To push a stalled sweeping robot, a person swings up a handle that otherwise lies folded forward over its deck. It joins two pivot sleeves of 42CrMo4 steel, 20 mm in diameter and centred 187 mm either side of the middle, on an axis 271 mm above the floor; folded, it snaps into two clips for 19 mm tube, 519 mm ahead of the axis and 89 mm either side, and must not pass the nose at 629 mm. Raised, it leans 30° back from upright against a stop, the grip should be near 0.8 m high, a hard pull puts 70 N·m on each sleeve, and a 10 × 5 mm magnet must sit underneath the robot's left leg of the handle, 453 mm ahead of the axis, for a sensor; 400 a year.

The clips fix the tube at 19 mm, so wall and steel must carry the load. With a 2 mm wall the section has 412 mm³, and 70 N·m gives 170 MPa at the sleeve. S355 has twice that in hand; S235 would have only 1.4 times.

The handle is one tube with four bends, all of 38 mm radius, which is twice its diameter, so one bending die does them all. The legs bend 56 mm from the axis and close in at 12° to meet the clips.

The cross piece lies 589 mm from the axis. Raised, that puts the grip about 0.78 m up; folded, it stays behind the nose.

The tube's ends are notched to a 20 mm round, so they sit on the sleeves for welding. The sleeves' 42CrMo4 can crack if it is welded cold, so they are preheated to about 250 °C and left to cool slowly. A 10.1 mm hole in the underside of the left leg takes the magnet. The handle is powder coated after welding, with this hole and the sleeves' bores masked, since the coat would leave the hole under 10 mm. The magnet is glued in afterwards, as the oven's heat would weaken it.

The model, in CadQuery:

```python
"""Handle."""

import math
import cadquery as cq

CLIP_SEAT = (89, -292, 261.5)
FRONT_WELL = (116, -226, 255)
PIVOT_Y = 227
TUBE_D = 19
TUBE_WALL = 2
HANDLE_R = 38
HANDLE_HALF = 187
HANDLE_KNEE = 56
HANDLE_REACH = 589
SLEEVE_D = 20
LEG_SKEW = math.degrees(math.atan2(HANDLE_HALF - CLIP_SEAT[0], PIVOT_Y - HANDLE_KNEE - CLIP_SEAT[1]))
BAR_Y = FRONT_WELL[1]


def handle_line():
    front = HANDLE_HALF - (HANDLE_REACH - HANDLE_KNEE) * math.tan(math.radians(LEG_SKEW))
    half = [(HANDLE_HALF, -SLEEVE_D / 4), (HANDLE_HALF, -HANDLE_KNEE), (front, -HANDLE_REACH)]
    return half + [(-x, y) for x, y in half[::-1]]


HANDLE_MAGNET = (HANDLE_HALF - (PIVOT_Y - BAR_Y - HANDLE_KNEE) * math.tan(math.radians(LEG_SKEW)), BAR_Y - PIVOT_Y)  # over the handle sensor
HANDLE_MAGNET_D = 10


def make_handle():
    """The origin lies on the pivot axis."""
    points = handle_line()
    path = cq.Wire.makePolygon([cq.Vector(x, y, 0) for x, y in points]).fillet(HANDLE_R)
    handle = (
        cq.Workplane("XZ", origin=(*points[0], 0))
        .circle(TUBE_D / 2)
        .circle(TUBE_D / 2 - TUBE_WALL)
        .sweep(path)
    )
    sleeve = cq.Workplane("YZ").circle(SLEEVE_D / 2).extrude(250, both=True)
    magnet = (
        cq.Workplane("XY")
        .center(*HANDLE_MAGNET)
        .circle(HANDLE_MAGNET_D / 2 + 0.05)
        .extrude(-TUBE_D)
    )
    return handle.cut(sleeve).cut(magnet)


result = make_handle()
```
